- A spraying drone carries its buffer battery on the front of a cage, with the petrol tank right behind the cage's slotted plate. This part seats the battery and keeps a battery fire from the petrol.
- Datum: the cage's front face is x = 0, x forward; z = 0 is the battery's underside.
- Battery: hard case, 43 mm deep, 72 wide, 136 high, 0.97 kg with its fuse.
- It must slide out forward by hand. A 20 mm strap round battery, tray and cage plate holds it in.
- The cage's face is flat and can't take screws, as the tank lies behind it.
- The tank is polyethylene and starts 4 mm behind x = 0. The plate's slots in front of it are 8 mm high. They spread from 76 mm right of the battery's middle to 96 mm left of it, and from z = -8 to z = 144.
- Load: twice the weight, 19 N downward.
- Spray and wash water must not collect.
- 50 a year.

Three jobs meet here: a shelf, a sideways guide and a barrier. One piece of 1 mm 5052-H32 does the first two, cut by laser and bent three times. Aluminium sheet doesn't burn like a plastic tray would, and a full-height back closes the cage's slots behind the pack.

By itself, though, the tray wouldn't keep a battery fire from the petrol. 5052 melts from about 607 °C, and a burning lithium pack can pass 800 °C. Flames could also go round the tray: on its right it leaves 38.5 mm of each slot open, on its left the next slots start 10.5 mm away, and there are open slots above and below. So a 0.5 mm stainless steel sheet, 192 mm wide and 164 mm high, stands behind the tray. It covers all the slots, and reaches 10 mm past them at the sides and 6 mm above and below. Steel melts only near 1400 °C but passes heat on, so 6 mm of ceramic-fibre board lies between it and the cage. Sheet and board add about 0.18 kg. They are bonded to the cage, but glue lets go in a fire, so at each corner 0.8 mm stainless steel wire also ties them to the bar between two slots, through two 1.2 mm holes. Bare board soaks up wash water, so it is wrapped in aluminium foil tape, with silicone sealing the edges of its slits and wire holes. A burn test with a charged pack must still show that the tank stays tight.

Sheet and board can't be bent from the tray's blank, so they are flat pieces of their own, and three neighbours must follow. The cage's designer is asked for both, fixed to the cage's front from 86 mm right of the battery's middle to 106 mm left of it, and from z = -14 to z = 150. Their wire holes lie 70 mm right and 90 mm left of the middle, at z = -4, 12, 124 and 140, each in front of a slot. Without sheet and board the tray must not be used.

The strap passes sheet and board by two slits, 22 x 2 mm, on the battery's middle at z = -1.4 and z = 136.4, which would stand open if it burned. Its designer is asked for woven glass with a steel buckle, 13 mm longer than on the bare cage. The tray sits 6.5 mm forward of the cage, which brings the strap's front to x = 51.3. The battery's plug pulls down from the frame just ahead of the pack, and its back is at x = 51, so it would catch on the strap. The designer of its socket is asked to move it 2 mm forward, which leaves 1.7 mm between them.

The back is flat, so it can be bonded to the steel sheet without screws. The ledge reaches 43 mm forward under the whole pack. If it carried the 19 N alone, centred 21.5 mm out, its 71 mm wide root would see about 35 MPa.

Side lips guide the pack with 0.5 mm of play on each side. They are only 18 mm deep, so 25 mm of the case stands free for a hand.

The lips start 1 mm above the ledge. That leaves the lower corners open, which keeps the three bends apart and lets water out.

CAD program (build123d, mm):

```python
"""Battery tray."""

from functools import cache
from build123d import *

SIDES = (-1, 1)
THIN, THIN_BEND = 1, 1  # the sheet's thickness, and the inner radius of its bends
BATTERY = (43, 72, 136)
BATTERY_LIP, BATTERY_PLAY = 18, 0.5  # of its tray
FIRE_WALL = 6.5  # steel sheet and ceramic-fibre board, pieces of their own between cage and tray


def thin_bend(plane, corner, ways, legs):
    """The section of a square bend in thin sheet: its inner faces meet at corner, and its legs run from there along the plane's x and y, the ways given."""
    align = tuple(Align.MIN if w > 0 else Align.MAX for w in ways)
    with BuildSketch(plane) as section:
        for grow, mode in ((THIN, Mode.ADD), (0, Mode.SUBTRACT)):
            with Locations(tuple(c - w * grow for c, w in zip(corner, ways))):
                RectangleRounded(2 * legs[0] + 8, 2 * legs[1] + 8, THIN_BEND + grow, align=align, mode=mode)
        with Locations(tuple(c - w * THIN for c, w in zip(corner, ways))):
            Rectangle(legs[0] + THIN, legs[1] + THIN, align=align, mode=Mode.INTERSECT)
    return section.sketch


@cache
def make_battery_tray():
    """Ledge, side lips, and a back between the pack and the petrol, which is no fire wall by itself. Its back, x = 0, lies on the steel sheet; z = 0 is the pack's underside."""
    depth, width, height = BATTERY
    half = width / 2 + BATTERY_PLAY
    with BuildPart() as tray:
        extrude(thin_bend(Plane.XZ, (THIN, 0), (1, 1), (depth, height)), half - THIN_BEND, both=True)
        for j in SIDES:
            extrude(thin_bend(Plane.XY.offset(THIN_BEND), (THIN, j * half), (1, -j), (BATTERY_LIP, THIN_BEND)), height - THIN_BEND, dir=(0, 0, 1))
    return tray.part


result = Pos(FIRE_WALL, 0, 0) * make_battery_tray()  # as it stands: the cage's front face is x = 0
```
